A gas-backed balancer pulls on the robot's shoulder, and this is the barrel its piston runs in. Positions count from the foot pin, along the cylinder.

The piston has a 46 lip ring and two guide bands. Over the stroke these travel between 93 and 672. A foot eye closes the lower end at 67; it has a locating spigot Ø45.6, 4 long, and is welded on. Near the top a collar is welded round the barrel from 625 upward. It carries on the 46 bore from 672, is bored to suit your outside diameter, and has four M10 threads on an 82 circle.

Oil works at up to 210 bar, and a rupture disc opens at 300. The outside sees dust and knocks. Two per robot, 80 a year.

Pressure and a smooth bore decide this one. Hydraulic tube in S355 welds well and comes close to size, so it only needs sawing to 605 long, honing to 46, and one shallow groove turned round the outside, from 557 to 558.5.

I take 65 outside, a 9.5 wall, which fits inside the collar's ring of threads. At the disc's 300 bar the hoop stress at the bore is about 93 MPa, reckoned where a groove 0.4 deep round the outside thins the wall. That leaves room for the welds and for many pressure cycles.

Welding pulls a bore out of round, so the order matters. The collar is welded on first, then tube and collar are honed right through in one line, and the foot closes the end last. The lip ring stays 26 mm or more away from that last weld. The ends are plain and square, since collar and foot carry the weld details. Paint follows the welding.

The part in build123d (millimetres):

```python
"""Cylinder tube."""

from build123d import *

def half_section(profile):
    """The face that is revolved about z: (radius, z) corners, or (radius, z, chamfer)."""
    return Face(Wire.make_polygon([(r, 0, z) for r, z in chamfered(profile)]))


def chamfered(profile):
    points = []
    for k, (r, z, *size) in enumerate(profile):
        if size:
            for other in (profile[k - 1], profile[(k + 1) % len(profile)]):
                way = Vector(other[0] - r, other[1] - z).normalized() * size[0]
                points.append((r + way.X, z + way.Y))
        else:
            points.append((r, z))
    return points


def turned(profile):
    with BuildPart() as piece:
        revolve(half_section(profile), Axis.Z)
    return piece.part


CYLINDER_D = 65
CYLINDER_BORE = 46
CYLINDER_ENDS = (67, 672)
CYLINDER_SEAM = (557, 558.5, 0.4)                         # from, to, depth

(low, high), (start, end, deep), r = CYLINDER_ENDS, CYLINDER_SEAM, CYLINDER_D / 2

result = turned([(CYLINDER_BORE / 2, low), (r, low), (r, start), (r - deep, start), (r - deep, end), (r, end), (r, high), (CYLINDER_BORE / 2, high)])
```
